Please design the seal between a motor's rear bracket and its plastic encoder cover. It keeps the encoder dry to IP55 at 40 C ambient, beside a warm motor.

Both parts share one outline: a 60 mm square with an 11 mm square recess at each corner, rounded 6 mm inside. The cover's wall is 2 mm thick. Positions are from the motor axis:
- Four metal bosses of 5.4 mm diameter at (26, -15), (15, 26), (-26, 15) and (-15, -26) pass through the seal. The cover stops on them and leaves a gap of 1.15 mm.
- Four 6 mm counterbores with sunk bolt heads, at (26, 15), (-15, 26), (-26, -15) and (15, -26), must be covered.
- Pillars on the bracket reach out to 24.2 mm radius.

The cover comes off for service. Plan for 20,000 a year.

The bosses fix the gap at 1.15 mm, so thickness alone sets the squeeze. At 1.5 mm the rubber gives up 0.35 mm, or 23%, however hard the screws are tightened.

The outline follows the housing, 0.2 mm inside it. A round 52 mm opening clears the pillars by 1.8 mm. It leaves a band 3.8 mm wide along the sides, so 1.8 mm of the cover's 2 mm wall presses on rubber. The band also spans the counterbores. Only the 0.8 mm strip between each counterbore and the outer edge seals there, as the cover's wall does not reach the 1 mm of rubber on the inner side. The bracket's face must be free of nicks on that strip.

Holes of 5.6 mm fit round the bosses and locate the gasket while the cover goes on. They leave webs of only 1.0 mm to the outside and 1.2 mm to the opening. Those are too narrow to cut cleanly with a rule die, so the gasket is compression moulded in NBR.

CAD program (OpenSCAD, mm):

```openscad
// Cover gasket.

$fn = 96;

SIDE = 60;
RECESS_AT = 19;
RECESS_R = 6;
LOBE_X = 26;
LOBE_Y = 15;
GASKET_T = 1.5;
LAND_D = 5.4;
eps = 0.01;

function quarters(x, y) = [[x, y], [-y, x], [-x, -y], [y, -x]];

COVER_SCREWS = quarters(LOBE_X, -LOBE_Y);

module rounded_square(width, r) {
    offset(r = r)
        square(width - 2 * r, center = true);
}

// The square with four recessed corners that all housing sections share.
module body_outline(inset = 0) {
    width = SIDE - 2 * (RECESS_AT - inset);
    offset(r = 1) offset(delta = -1)
        difference() {
            square(SIDE - 2 * inset, center = true);
            for (x = [-SIDE / 2, SIDE / 2], y = [-SIDE / 2, SIDE / 2])
                translate([x, y])
                    rounded_square(width, RECESS_R + inset);
        }
}

module gasket() {
    difference() {
        linear_extrude(GASKET_T)
            body_outline(0.2);
        translate([0, 0, -eps])
            linear_extrude(GASKET_T + 2 * eps) {
                circle(26, $fn = 192);
                for (p = COVER_SCREWS)
                    translate(p)
                        circle(LAND_D / 2 + 0.1);
            }
    }
}

gasket();
```
